- Carries the last gear and both driven rollers of one foot of a toy robot. Two per robot: 200,000 a year.
- Datum: the axle's middle; z along it.
- Bearings: plain acetal bores of 3.15, from z 8 to 10.95 on each side.
- Gear: acetal, bore 2.95, hub from z −7.8 to −2.4. It must sit there to 0.2 mm, or it rubs on the gearbox wall at −8.
- Gear before it: acetal, its axis 12.05 from the axle's. Its wheel, 20.8 across, turns at z −1.2 to 1.8 and can float 0.2 either way.
- Rollers: acetal, blind bores of 2.95 and 6.8 deep, whose mouths lie at z ±11.2. They go on after the gearbox is closed.
- Torque: 27 mN m running at 148 rpm, 150 mN m stalled.
- Worst load: the whole robot, 12 N, on one roller, centred at z 15.2.
- Household dust and damp floors; a little grease.

The bores call for a 3 mm axle, 36 long, so that each end meets the bottom of a roller's bore and sets its place. Strength is no issue: stalled, the shear is 16 × 150 / (π × 27) = 28 MPa, and 12 N at 4.3 mm from the bearing bends it with about 20 MPa. Soft steel will do.

The gear's place matters more. A collar, 4.2 across and 0.6 thick, starts at z −2.4; the gear is pressed on until its hub meets it, and nobody has to measure. The collar ends 0.6 short of the wheel of the gear before. The axle can float 0.25 and that wheel 0.2, which leaves 0.15; a collar 0.9 thick would end only 0.3 short, and the two could rub.

At 200,000 a year, turning down 4.2 bar would waste half the metal. Cold heading upsets the collar from wire in a stroke, and C10C forms well. A smooth press fit in acetal creeps loose, so the seats for gear and rollers are knurled. The bearing lengths stay smooth. The knurls are straight, with 24 ridges, and are rolled after heading: 3.1 over the crests from z ±11.5 to ±17, as these ends pass through the 3.15 bearings, and 3.2 from z −7.5 to −2.7, so that the gear, which goes on over one end's knurl, still finds fresh acetal to grip. The ends are pointed by 0.3 mm to enter the bores, and zinc plating keeps off rust.

The part in CadQuery (millimetres):

```python
"""Axle, knurled for the gear and the rollers."""

import math

import cadquery as cq

AXLE_D = 3.0
AXLE_LENGTH = 36
AXLE_COLLAR = (4.2, 0.6)                      # clears the wheel of the gear before by 0.15, with all their float
KNURLS = [(3.1, -17, -11.5), (3.2, -7.5, -2.7), (3.1, 11.5, 17)]      # over the crests, from, to; the ends pass through bearings of 3.15
RIDGES = 24
OUTPUT_HUB = (6, 4.2)
OUTPUT_GEAR_Z = -6.6


def turned(profile):
    """A profile of (radius, z) revolved about an axis along Z."""
    return (
        cq.Workplane("XZ")
        .polyline(profile)
        .close()
        .revolve(360, (0, 0), (0, 1))
        .rotate((0, 0, 0), (0, 0, 1), 37)
    )


def shaft_profile(d, length, point, *steps):
    """A shaft with pointed ends; steps: (diameter, from, to) of its collar and raised seat, in rising order."""
    r, end = d / 2, length / 2
    raised = [corner for size, a, b in steps for corner in ((r, a), (size / 2, a), (size / 2, b), (r, b))]
    raised = [corner for k, corner in enumerate(raised) if corner not in raised[:k] + raised[k + 1:]]
    return [(0, -end), (r - point, -end), (r, 2 * point - end), *raised, (r, end - 2 * point), (r - point, end), (0, end)]


def knurl(crests, z0, z1):
    """Straight ridges round the axle, with their feet inside it."""
    corners = []
    for k in range(2 * RIDGES):
        r = AXLE_D / 2 - 0.1 if k % 2 else crests / 2
        angle = math.pi * k / RIDGES
        corners.append((r * math.cos(angle), r * math.sin(angle)))
    return cq.Workplane("XY").workplane(offset=z0).polyline(corners).close().extrude(z1 - z0)


COLLAR_Z = OUTPUT_GEAR_Z + OUTPUT_HUB[1]
AXLE_PROFILE = shaft_profile(AXLE_D, AXLE_LENGTH, 0.3, (AXLE_COLLAR[0], COLLAR_Z, COLLAR_Z + AXLE_COLLAR[1]))

axle = turned(AXLE_PROFILE)
for seat in KNURLS:
    axle = axle.union(knurl(*seat))

result = axle
```
